A cleaning robot looks for stairs with two range sensors under its chassis plate, and each needs a holder. The plate's underside is 255 mm above the floor and has two M4 threads, 42 mm apart on a line square to the sensor's view. The beam should meet a level floor about 740 mm ahead. The sensor has a foot 52 by 12 mm with two M4 screw holes, also 42 mm apart, and a body 30 by 16 mm that reaches 14 mm forward from the foot's mounting face. It weighs 15 g. Damp and vibration are the only loads, but the aim must not drift. Two per robot, so 400 a year.

With the sensor about 15 mm under the plate, its beam starts 240 mm up, and atan(240/740) gives a dip of 18 degrees. One fold sets that angle for good, with nothing to adjust or work loose. A degree of error in the fold moves the spot by about 45 mm, so the angle is checked after bending.

Strength hardly matters. I use 2 mm galvanised sheet because it holds its angle and needs no paint. The strip is 56 mm wide, 7 mm beyond each hole. Its upper flange takes two 4.5 mm holes for the plate's screws. The leg carries two 5.4 mm holes for M4 clinch nuts, 15 mm down from the fold, so the sensor is screwed on from the front without a loose nut. The sensor's body is narrower than the screw spacing, which leaves the upper screws open to a key from below.

CAD program (build123d, mm):

```python
"""Drop bracket. Its origin is between its screws, under the chassis plate"""

from build123d import *

SIDES = (-1, 1)
Y = Vector(0, 1, 0)
Z = Vector(0, 0, 1)
DROP_DIP = 18
DROP_FEET = 42
DROP_SHEET = 2
DROP_FOLD = 11
DROP_DOWN = 15
CLINCH_NUTS = {4: (5.4, 7.9), 5: (6.4, 8.7)}  # by thread: hole, body


def facing(origin, way):
    """An upright plane that looks that way, with its own y upward."""
    return Plane(Vector(origin), x_dir=Z.cross(way), z_dir=way)


def moved(plane, u=0, v=0, out=0):
    return Plane(plane.from_local_coords((u, v, out)), x_dir=plane.x_dir, z_dir=plane.z_dir)


def peg(d, start, end, plane=Plane.XY):
    """A cylinder along a plane's normal."""
    return Solid.make_cylinder(d / 2, abs(end - start), plane.offset(min(start, end)))


def cut(*tools):
    add(list(tools), mode=Mode.SUBTRACT)


def folded_strip(points, sheet, width, radius=None):
    """A strip across the robot, folded along its (y, z) middle line; unless that has a radius, the inside one is a thickness."""
    with BuildPart() as strip:
        with BuildSketch(Plane.YZ):
            with BuildLine():
                FilletPolyline(*points, radius=radius or 1.5 * sheet)
            trace(line_width=sheet)
        extrude(amount=width / 2, both=True)
    return strip.part


DROP_FACE = moved(facing((0, -DROP_FOLD, -DROP_SHEET / 2), Y.rotate(Axis.X, -DROP_DIP)), 0, -DROP_DOWN, DROP_SHEET / 2)  # on its bracket

t = DROP_SHEET
with BuildPart() as bracket:
    add(folded_strip([(7, -t / 2), (-DROP_FOLD, -t / 2), tuple(moved(DROP_FACE, 0, -8, -t / 2).origin)[1:]], t, DROP_FEET + 14))
    cut(*[peg(d, -t - 1, 1, moved(seat, s * DROP_FEET / 2)) for d, seat in ((4.5, Plane.XY), (CLINCH_NUTS[4][0], DROP_FACE)) for s in SIDES])

result = bracket.part
```
